Below a capsule's base, a release ring (radius 82 to 98 mm, 3 mm thick) lies on this piece and turns 9.6° on it; two are needed a year. In radius and angle from the capsule's axis, it hangs from M4 posts at 77.8 mm and 15°, 135° and 255°, locates a 5 mm shaft at 66 mm and 195° and a 5 mm safety pin at 78 mm and 303°, lets 5 mm latch heels pass outside 94.5 mm at 75°, 195° and 315°, and must strip twelve wire eyes, one every 30° from 0°, from the ring's fingers. It also carries a 16 mm socket (67 mm, 97°), a 6.35 mm aerial (66 mm, 53°), a camera with a 12 mm lens (68 mm, 335°) midway between two M3 screws 21 mm apart, a receiver (48 mm, 140°) with a 3 mm lead midway between two M3 screws 30 mm apart, both pairs square to the radius, and a cord guide on two M3 screws (56 and 65 mm, 303°), gives a socket spanner access to a bolt's 13 mm hexagon head at the centre, lets that head and its 16 mm washer down through it as the bolt is run back, and takes 145 N from each heel through the ring.

Everything here is a hole or notch in one flat face, so I laser-cut the piece from 3 mm 6061. Hard anodising gives the steel ring a wear surface to slide on.

The heels press midway between the posts. Each load overhangs the line between two posts by about 57 mm. Over the plate's 180 mm width there, that is about 30 MPa, so 3 mm is enough.

The outside radius is 98 mm, matching the ring. Twelve notches, 10.5 mm wide, cut in to 89 mm. One wall of each stands 1.5 mm past the eye's radial line and holds the wire eye back while the finger withdraws. Three notches, 6.5 mm wide, pass the latch heels.

The shaft and pin holes are 5.2 mm. A 26 mm centre hole admits the spanner.

The part in build123d (millimetres):

```python
"""Keeper plate."""

import math
from build123d import *

POLES = 12
POLE_ANGLES = [360 / POLES * k for k in range(POLES)]
COLUMN_ANGLES = [15, 135, 255]
ROD_ANGLES = [a + 60 for a in COLUMN_ANGLES]
CLEAR = {2.5: 2.9, 3: 3.4, 4: 4.5, 5: 5.5, 6: 6.6, 8: 9, 10: 11}
KEEPER_R = 98
KEEPER_T = 3
KEEPER_BORE = 26
RELEASE_IN = 82
RELEASE_PLAY = 0.2
GUIDE_NECK = 8
KEEPER_POST_R = RELEASE_IN - RELEASE_PLAY - GUIDE_NECK / 2
NOTCH_IN, NOTCH_W, NOTCH_WALL = 89, 10.5, 1.5  # in the keeper, where the wall strips the eye off
GATE_IN = 93.5
HEEL_NOTCH = 6.5
SERVO_R = 66
SERVO_ANGLE = ROD_ANGLES[1]
JOURNAL_D = 5
SAFETY_AT = (78, 303)
SAFETY_D = 5
FAIRLEAD_SCREW_X = (-22, -13)
AERIAL_AT = (66, 53)
RECEIVER_AT = (48, 140)
RECEIVER_SCREW_X = 15
RECEIVER_LEAD = 6
JUNCTION_AT = (30, 75)
JUNCTION_SCREW_X = 34
CAMERA_AT = (68, 335)
CAMERA_LENS = 12
CAMERA_SCREW_X = 10.5
SOCKET_AT = (67, 97)
DOWN = (Align.CENTER, Align.CENTER, Align.MAX)
OUTWARD = (Align.MIN, Align.CENTER)


def polar(radius, angle):
    return radius * math.cos(math.radians(angle)), radius * math.sin(math.radians(angle))


def around(angles, x=0, z=0, ys=(0,)):
    """Upright places at these angles, with x pointing outward."""
    return [Rot(0, 0, a) * Pos(x, y, z) for a in angles for y in ys]


def pair(half):
    return -half, half


def spots(places):
    return [(p.position.X, p.position.Y) for p in places]


SERVO_PLACE = around([SERVO_ANGLE], SERVO_R)[0]
JUNCTION_PLACE, CAMERA_PLACE, RECEIVER_PLACE = (Pos(*polar(r, a)) * Rot(0, 0, a + 90) for r, a in (JUNCTION_AT, CAMERA_AT, RECEIVER_AT))
JUNCTION_SCREWS, CAMERA_SCREWS, RECEIVER_SCREWS = (
    spots([place * Pos(x, 0) for x in pair(half)]) for place, half in ((JUNCTION_PLACE, JUNCTION_SCREW_X), (CAMERA_PLACE, CAMERA_SCREW_X), (RECEIVER_PLACE, RECEIVER_SCREW_X)))
FAIRLEAD_SCREWS = [polar(SAFETY_AT[0] + x, SAFETY_AT[1]) for x in FAIRLEAD_SCREW_X]
SAFETY_HOLE = SAFETY_D + 0.2
KEEPER_HOLES = [
    ([polar(KEEPER_POST_R, a) for a in COLUMN_ANGLES], CLEAR[4], False),
    ([(0, 0)], KEEPER_BORE, False),
    (spots([SERVO_PLACE]), JOURNAL_D + 0.2, False),
    ([polar(*SAFETY_AT)], SAFETY_HOLE, False),
    (CAMERA_SCREWS + RECEIVER_SCREWS + FAIRLEAD_SCREWS, CLEAR[3], False),
    ([polar(*CAMERA_AT)], CAMERA_LENS + 1, False),
    ([polar(*RECEIVER_AT)], RECEIVER_LEAD, False),
    ([polar(*AERIAL_AT)], 6.5, False),  # SMA bulkhead
    ([polar(*SOCKET_AT)], 16.2, False),  # GX16 panel socket
]


def through(places, d, depth):
    with Locations(*places):
        Cylinder(d / 2, depth, align=DOWN, mode=Mode.SUBTRACT)


def plate_holes(rows, thickness):
    for centres, d, _ in rows:
        through([(x, y, thickness) for x, y in centres], d, thickness)


def keeper_outline():
    with BuildSketch() as outline:
        Circle(KEEPER_R)
        with Locations(*around(POLE_ANGLES, NOTCH_IN, 0, [NOTCH_WALL - NOTCH_W / 2])):
            RectangleRounded(KEEPER_R, NOTCH_W, 1, align=OUTWARD, mode=Mode.SUBTRACT)
        with Locations(*around(ROD_ANGLES, GATE_IN)):
            RectangleRounded(KEEPER_R, HEEL_NOTCH, 0.5, align=OUTWARD, mode=Mode.SUBTRACT)
    return outline.sketch


with BuildPart() as plate:
    extrude(keeper_outline(), KEEPER_T)
    plate_holes(KEEPER_HOLES, KEEPER_T)

result = plate.part
```
